This part joins the four motors of a racing quadcopter to its body and battery. Ten are needed a year. Datum: centre of the upper face, x across, y to the rear.

- Motors at (±77.5, ±82.5): 26 mm foot, four M3 threads 4 mm deep on a 16 mm circle, at 45° to the arm. Four round bays of 6.5 mm radius, centred 13.3 mm from the axis along and across the arm, go right through the foot and let air into the motor. A spinning 4.8 mm screw head dips 1.3 mm below the face on each axis.
- Each motor pulls up with 25 N, twists with 0.23 N m and needs cooling air from below.
- Body posts above and battery tray below: M3 screws pass through on a 42 mm square.
- Circuit boards: M3 screws stand on a 30.5 mm square.
- On all four sides, capacitors fill the full depth within 10.1 mm of the centre line, from 16.3 mm outward.
- Two 4 mm leads rise at (±12.4, 21.6).
- Three 2.3 mm wires lie side by side on each arm.
- Low mass; dry outdoor use.

The load is bending, and the boards' screws need threads, so I mill one plate of aluminium 7075, 6.35 mm thick. Arms 6.5 mm wide carry the 6.9 mm row of wires.

The centre is a cross of 8 mm bars, which clears the capacitors by at least 0.4 mm. Its weakest section is at the tapped holes: 25 × 91.6 / 33.6 = 68 MPa, far below yield.

The 30 mm motor pads are pocketed from below to a 2 mm floor, which saves mass and lets an M3 x 6 screw fill the motor's 4 mm thread. A 7 mm hole clears the spinning screw head, and three 6 mm vents let air in. Straight flanks with a 10 mm blend lead each pad into its arm.

Pockets and holes are cut from the underside first. Then the plate is turned over and screwed down by its pads for the outline and a 0.5 mm chamfer.

CAD program (CadQuery, mm):

```python
"""Frame. z = 0 is the centre of the lower face, 6.35 mm below the brief's datum; z points up."""

import math
import cadquery as cq

M3_FREE = 3.2
SPAN_X, SPAN_Y = 155, 165
FRAME_T, CROSS_W = 6.35, 8
ARM_W, PAD_D, PAD_NECK, PAD_BLEND, ROOT_BLEND, FRAME_EDGE = 6.5, 30, 20, 10, 3, 0.5
PAD_HOLE, MOTOR_PCD = 7, 16  # motor foot: four M3 on a 16 circle
PAD_FLOOR, PAD_RIM, PAD_NOSE, PAD_VENT, PAD_VENT_AT = 2, 1.3, 4, 6, 9.5
STACK = 30.5  # standard board stack, M3 on a 30.5 square
ARM_L = math.hypot(SPAN_X, SPAN_Y) / 2
ARM_ANGLE = math.degrees(math.atan2(SPAN_Y, SPAN_X))
ROTORS = [("front right", 180 + ARM_ANGLE, 141, 1), ("front left", -ARM_ANGLE, 43, -1),
          ("rear left", ARM_ANGLE, 134, 1), ("rear right", 180 - ARM_ANGLE, 45, -1)]
BODY = 54
POSTS = 42
BODY_R = (BODY - POSTS) / 2


def polar(radius, angle):
    return radius * math.cos(math.radians(angle)), radius * math.sin(math.radians(angle))


def pad_flank():
    """The angle between the pad's straight flanks and the arm."""
    return math.degrees(math.asin(PAD_D / 2 / math.hypot(PAD_NECK, ARM_W / 2)) - math.atan2(ARM_W / 2, PAD_NECK))


def frame_blank():
    neck, post = (ARM_L - PAD_NECK, ARM_W / 2), POSTS / math.sqrt(2)
    touch = cq.Vector(ARM_L, 0) + cq.Vector(polar(PAD_D / 2, 90 + pad_flank()))
    arm = (
        cq.Workplane("XY")
        .moveTo(touch.x, -touch.y)
        .lineTo(neck[0], -neck[1])
        .lineTo(post, -neck[1])
        .lineTo(post, neck[1])
        .lineTo(*neck)
        .lineTo(touch.x, touch.y)
        .threePointArc((ARM_L + PAD_D / 2, 0), (touch.x, -touch.y))
        .close()
        .extrude(FRAME_T)
        .edges("|Z")
        .filter(lambda e: abs(e.Center().x - neck[0]) < 0.01)
        .fillet(PAD_BLEND)
    )
    blank = cq.Workplane("XY").polarArray(post, 45, 360, 4).circle(BODY_R - FRAME_EDGE).extrude(FRAME_T)
    for angle in (45, -45):  # capacitors, leads and air pass between the bars of this cross
        bar = cq.Workplane("XY").box(2 * post, CROSS_W, FRAME_T, centered=(True, True, False))
        blank = blank.union(bar.rotate((0, 0, 0), (0, 0, 1), angle))
    for _, angle, *_ in ROTORS:
        blank = blank.union(arm.rotate((0, 0, 0), (0, 0, 1), angle))
    return (
        blank.edges("|Z")
        .filter(lambda e: math.hypot(e.Center().x, e.Center().y) < post + BODY_R)
        .fillet(ROOT_BLEND)
    )


def pad_pocket():
    """Under each motor, about its axis, with the arm toward -x."""
    radius = PAD_D / 2 - PAD_RIM
    x, y = polar(radius, 90 + pad_flank())
    return (
        cq.Workplane("XY")
        .moveTo(x, -y)
        .lineTo(-radius / math.sin(math.radians(pad_flank())), 0)
        .lineTo(x, y)
        .threePointArc((radius, 0), (x, -y))
        .close()
        .extrude(FRAME_T - PAD_FLOOR)
        .edges("<X")
        .fillet(PAD_NOSE)
    )


def pad_vents():
    return [cq.Vector(polar(ARM_L, arm)) + cq.Vector(polar(PAD_VENT_AT, arm + turn))
            for _, arm, *_ in ROTORS for turn in (-90, 0, 90)]


def motor_holes():
    return [cq.Vector(polar(ARM_L, arm)) + cq.Vector(polar(MOTOR_PCD / 2, arm + 45 + 90 * k))
            for _, arm, *_ in ROTORS for k in range(4)]


frame = frame_blank().faces(">Z").edges().chamfer(FRAME_EDGE)

pocket = pad_pocket().translate((ARM_L, 0, 0))
for _, arm, *_ in ROTORS:
    frame = frame.cut(pocket.rotate((0, 0, 0), (0, 0, 1), arm))

frame = (
    frame.faces(">Z")
    .workplane(origin=(0, 0, FRAME_T))
    .pushPoints([polar(ARM_L, arm) for _, arm, *_ in ROTORS])
    .hole(PAD_HOLE)
    .pushPoints(pad_vents())
    .hole(PAD_VENT)
    .pushPoints(motor_holes())
    .hole(M3_FREE)
    .rarray(POSTS, POSTS, 2, 2)
    .hole(M3_FREE)
    .rarray(STACK, STACK, 2, 2)  # tapped M3
    .hole(3)
)

result = frame
```
